A servo reads its output angle with a small potentiometer in line with the output shaft. This part joins the two. Heights in mm run from the top of the potentiometer's shaft.

- Potentiometer shaft, below: ø1.8 with two flats 1.2 apart, 2.0 of it free above a ø4 pilot.
- Output tang, above: 1.2 thick, 2.6 wide, at right angles to those flats. Its tip is at 1.15 to 1.3 and the ø3 stem above it begins at 2.95 to 3.1, as the shaft floats.
- Surrounding tube: bore ø4.06.
- The two axes may lie a few hundredths apart. No side load or thrust may reach the potentiometer, and no turning play is allowed.
- It turns 180 degrees to and fro, against the potentiometer's friction only.
- 50,000 a year.

No turning play, yet freedom sideways: two crossed slots do both. Each slot grips its flats and can slide along them, so a small offset between the axes pushes on the sensor only with the friction of the grip: two jaws at about 3 N, with a coefficient of 0.2, make 1.2 N in each slot. The two slots slide at right angles to each other, so up to 1.7 N reaches the sensor sideways, and up to 1.2 N lengthwise as the shaft floats. That is the price of no turning play, and the need for no side load or thrust is missed by this much. A lighter grip would lessen it but not end it, so the potentiometer must be one that is rated for these loads.

Acetal is springy and slides well on metal. The slots are 1.15 mm wide for 1.2 mm flats, so the jaws stay lightly bent and take up all play. Wider mouths lead the flats in.

The body is ø3.0, which leaves about 0.5 mm to the tube all round. Each slot is 1.8 mm deep, with a 0.8 mm web between them. With the potentiometer's shaft against the web, the coupler ends 0.2 mm above the pilot. At the top, both tang and stem keep 0.35 mm of air at the shaft's lowest position, so no thrust passes but that friction. The mould parts at the web, and each half forms one slot without a slide.

The model, in build123d:

```python
"""Coupler."""

import functools
from build123d import *

LEAD_IN = 0.2
POT_SHAFT_FLATS = 1.2
COUPLER_D, COUPLER_SLOT_L, COUPLER_WEB, COUPLER_GRIP = 3.0, 1.8, 0.8, 0.05  # each springy jaw presses its flat with about 3 N
COUPLER_L = 2 * COUPLER_SLOT_L + COUPLER_WEB
BASE = (Align.CENTER, Align.CENTER, Align.MIN)


@functools.cache
def make_coupler():
    """Two crossed slots grip the potentiometer's flats and the output's tang. Each slides along its slot, so only the grip's friction reaches the sensor. z = 0 is the lower end, 1.8 below the top of the potentiometer's shaft."""
    half = (POT_SHAFT_FLATS - COUPLER_GRIP) / 2
    side = [(half + LEAD_IN, 0), (half, 1.5 * LEAD_IN), (half, COUPLER_SLOT_L)]
    with BuildPart() as coupler:
        Cylinder(COUPLER_D / 2, COUPLER_L, align=BASE)
        for end in (Plane.YZ, Plane((0, 0, COUPLER_L), x_dir=(1, 0, 0), z_dir=(0, 1, 0))):
            with BuildSketch(end):
                Polygon(*side, *[(-y, z) for y, z in reversed(side)], align=None)
            extrude(amount=COUPLER_D, both=True, mode=Mode.SUBTRACT)
    return coupler.part


result = make_coupler()
```
